The red robot's belly wants a band of segmented armour in a gold-bronze metallic finish, one piece to the left of the chest frame and one to the right. There is no working load, only knocks from the other robot's fists.

The belly is red ABS, an upright cylinder of 31 mm radius with no holes or ledges. Datum: the middle of the trim's field on that surface. The cylinder is straight from 5.1 mm below the datum to 8.4 mm above, but the chest frame's wing overhangs 5 mm above it. Toward the robot's middle, the frame's edge starts 21.5° round the cylinder from the datum; the other way is free for 40°.

Please make one part that suits both sides. With two in each pack, that comes to 120,000 a year.

One part for both sides means that it must be symmetrical about its middle, so it spans 20.5° each way, just short of the frame.

The base is a curved strip, 8.4 mm high and 1.25 mm thick. Four raised blocks, 9.2 mm high and 2.25 mm thick, give the segmented look, with gaps of about 1.8 mm between them. The blocks narrow by 2° toward the front, and nothing is undercut, so the whole strip leaves a two-half mould in one straight draw. The top and bottom edges of strip and blocks lean in by 1° toward the front, which takes less than 0.1 mm off each; without draft they would scuff on the steel.

The back has a radius of 31.05 mm, which leaves 0.05 mm for cement on the belly. That face is more than 180 mm², enough to hold a part without load, so it needs no pegs and the belly no holes. It is moulded in ABS, which cements well to ABS, and sprayed for the metallic finish. The back is masked, because cement on paint would only hold the paint.

The model, in CadQuery:

```python
"""Belt trim. Bent round the belly, whose axis is y, upward; z points out of the belly, and the brief's datum lies at z = 31."""

import cadquery as cq

draft = 1  # degrees, on the top and bottom edges; the blocks' sides have 2
cement_gap = 0.05
belly_r = 31


# turned too high, then trimmed by a pad that gives the top and bottom edges their draft
def arc(r, half, angle):
    pad = cq.Workplane("XY", origin=(0, 0, 29)).rect(30, 2 * half).extrude(5, taper=draft)
    return (
        cq.Workplane("XY")
        .polyline([
            (belly_r - 3, -half - 0.5), (r - 0.8, -half - 0.5), (r, 0.5 - half),
            (r, half - 0.5), (r - 0.8, half + 0.5), (belly_r - 3, half + 0.5),
        ])
        .close()
        .revolve(angle, (0, 0, 0), (0, 1, 0))
        .rotate((0, 0, 0), (0, 1, 0), -90 - angle / 2)
        .intersect(pad)
    )


trim = arc(belly_r + 1.3, 4.2, 41)
for x in (-8.7, -2.9, 2.9, 8.7):
    block = cq.Workplane("XY", origin=(x, 0, 20)).rect(4.8, 12).extrude(20, taper=2)
    trim = trim.union(arc(belly_r + 2.3, 4.6, 42).intersect(block))
trim = trim.cut(cq.Workplane("XZ").circle(belly_r + cement_gap).extrude(6, both=True))

result = trim
```
